- Job: one of two upright supports that carry a reaction wheel whose axis rises 35 degrees from the satellite's deck.
- Datum: in the support's upright plane, x = 0 at mid-foot, y = 0 on the deck.
- Deck: ribs with M4 threads at x = ±49.1.
- Wheel: its mounting plane passes through (0, 60) and faces 35 degrees above +x. M4 screws enter square to it, 40 mm up and down the slope from that point, and reach 8 mm in. The wheel's lugs there are 12 mm wide.
- The second support stands 128 mm away.
- Load: a wheel of 1.5 kg at 20 g, so 147 N on each support, about 30 mm in front of the mounting plane.
- The wheel's direction must stay fixed for years; mass counts.
- 12 a year.

The slope is the plate's whole purpose, so it is cut into the outline: a 10 mm plate of 6061-T6, milled flat, whose sloping edge is the wheel's seat. Only the holes in its edges need a jig. A bent bracket would leave the 35 degrees to the bend.

The seat is 94 mm long and runs at least 6 mm past each wheel screw, so it bears the lugs' full width. The M4 threads run 9.5 mm deep, with 3 mm of metal on either side.

Behind the seat a triangular window saves weight. It leaves a strut nearly 18 mm deep under the slope, an upright of 8 mm and a foot of 9 mm, so the load runs through a closed triangle.

The toes are 8 mm thick and reach 8 mm past their screws. Tipping adds about 147 N x 77 mm / 98 mm = 115 N to one toe screw, little beside an M4's clamping force of some 3 kN.

The part in build123d (millimetres):

```python
"""Skew cheek."""

import math
from build123d import *

PITCH = {2: 0.4, 3: 0.5, 4: 0.7, 5: 0.8, 6: 1, 6.35: 0.907, 8: 1.25, 10: 1}
TAP_DRILL = {2: 1.6, 3: 2.5, 4: 3.3, 5: 4.2, 6: 5, 6.35: 5.5, 8: 6.8, 10: 9}
CLEAR = {2: 2.4, 3: 3.4, 4: 4.5, 5: 5.5, 6: 6.6}
THREAD_DEPTH = {2: 5, 3: 8, 4: 12.5, 5: 13.5, 6: 14}
RIB_PITCH = 80
WHEEL_SCREWS = [(x, y) for x in (-64, 64) for y in (-40, 40)]
CHEEK_T = 10
TOE_T = 8
TOE_L = 8
SKEW_H = 60
SKEW_RISE = 35


def at(point, normal, x_dir=None):
    """A place whose z points along normal."""
    return Location(Plane(origin=point, z_dir=normal, x_dir=x_dir))


SIDES = (1, -1)  # up and down the slope
SKEW_TOE = RIB_PITCH * math.sqrt(2) - WHEEL_SCREWS[-1][0]
SKEW_WAY = (math.cos(math.radians(SKEW_RISE)), 0, math.sin(math.radians(SKEW_RISE)))
HANGING = (Align.CENTER, Align.CENTER, Align.MAX)


def drill(places, d, depth):
    """Holes that go in against each place's z."""
    if places:
        with Locations(*places):
            Cylinder(d / 2, depth, align=HANGING, mode=Mode.SUBTRACT)


def tap(places, d, depth=None):
    """Blind threads, drilled three pitches deeper."""
    depth = depth or THREAD_DEPTH[d]
    drill(places, d, depth)
    drill(places, TAP_DRILL[d], depth + round(3 * PITCH[d], 1))


def rounded(points, radii):
    """A closed outline whose corners have these radii."""
    with BuildSketch() as outline:
        with BuildLine():
            Polyline(*points, close=True)
        make_face()
        for point, radius in zip(points, radii):
            if radius:
                fillet(outline.vertices().sort_by_distance(point)[0], radius)
    return outline.sketch


def cheek(outline, window, toes, face):
    """A plate on edge: y = 0 stands on the deck frame, and the wheel is screwed to the face."""
    with BuildPart() as plate:
        extrude(outline, amount=CHEEK_T / 2, both=True)
        extrude(window, amount=CHEEK_T / 2, both=True, mode=Mode.SUBTRACT)
        drill([at((u, TOE_T, 0), (0, 1, 0)) for u in toes], CLEAR[4], TOE_T)
        tap([face * Pos(s * WHEEL_SCREWS[-1][1], 0) for s in SIDES], 4, 9.5)
    return plate.part


normal, toe = Vector(SKEW_WAY[0], SKEW_WAY[2]), SKEW_TOE + TOE_L
slope, middle = normal.rotate(Axis.Z, 90), Vector(0, SKEW_H)
low, high = (middle + slope * (s * (WHEEL_SCREWS[-1][1] + TOE_L)) for s in (-1, 1))
back = high - normal * 14
outline = rounded([(-toe, 0), (toe, 0), (toe, TOE_T), (low.X, TOE_T), (low.X, low.Y), (high.X, high.Y), (back.X, back.Y), (back.X, TOE_T), (-toe, TOE_T)], [0, 0, 0, 4.5, 0, 2, 2, 4.5, 0])
window = rounded([(-31, 9), (14, 9), (-31, 73)], [4.5] * 3)

result = cheek(outline, window, (SKEW_TOE, -SKEW_TOE), at(middle, normal, slope))
```
